Inside an air gripper, a piston rod passes from the cylinder into the room of the jaw mechanism. It needs a bearing where it leaves the cylinder.

- Rod: stainless steel, 11.97 mm, 13 mm stroke at about 90 mm/s.
- The wall it passes through is aluminium, 17.5 mm thick. It also has to hold an O-ring for a 12 mm rod, on the side away from the piston, in a groove 15.3 mm across.
- The O-ring is put in from the cylinder side, so something must close its groove afterwards.
- The piston comes right up to the wall, so nothing may stand out.
- Side load is light, since the mechanism at the rod's far end has guides of its own.
- Air up to 8 bar, greased at assembly, not serviced.
- 200 a year.

One ring can do both jobs: guide the rod, and shut in the O-ring behind it. I turn it from phosphor bronze, which runs well on stainless steel with little grease.

It is 8 mm long, under half of the wall, so seal and solid metal still fit behind it. The outside is 17 mm plus 0.03 mm, a press fit in a 17 mm pocket, so no screw or ring is needed and the face ends flush with the cylinder's floor. Its inner end covers the 15.3 mm groove and becomes the seal's wall.

The bore is 12.02 mm, 0.05 mm over the rod. Pressing in closes it by 0.03 mm at most, so the rod stays free.

The leading outer edge has a 0.4 mm taper, 0.8 mm long, to start the press straight. The bore's other end has a lead-in for the rod, which enters from the piston's side.

The part in build123d (millimetres):

```python
"""Rod bush."""

from build123d import *

CAST_R = 3
BUSH_D = 17
BUSH_LONG = 8


def spun(points, plane=Plane.XY, mode=Mode.ADD, rounded=()):
    """Revolves a half section of (radius, height) about the plane's normal; rounded numbers the corners that get a cast radius."""
    with BuildSketch(Plane(plane.origin, plane.x_dir, -plane.y_dir), mode=Mode.PRIVATE) as half:
        Polygon(*points, align=None)
        if rounded:
            fillet([half.vertices().sort_by_distance((*points[k], 0))[0] for k in rounded], CAST_R)
    return revolve(half.sketch, Axis(plane.origin, plane.z_dir), mode=mode)


BUSH_SECTION = [(6.4, 0), (BUSH_D / 2 + 0.015, 0), (BUSH_D / 2 + 0.015, BUSH_LONG - 0.8), (BUSH_D / 2 - 0.4, BUSH_LONG), (6.01, BUSH_LONG), (6.01, 0.4)]

with BuildPart() as bush:
    spun(BUSH_SECTION)

result = bush.part
```
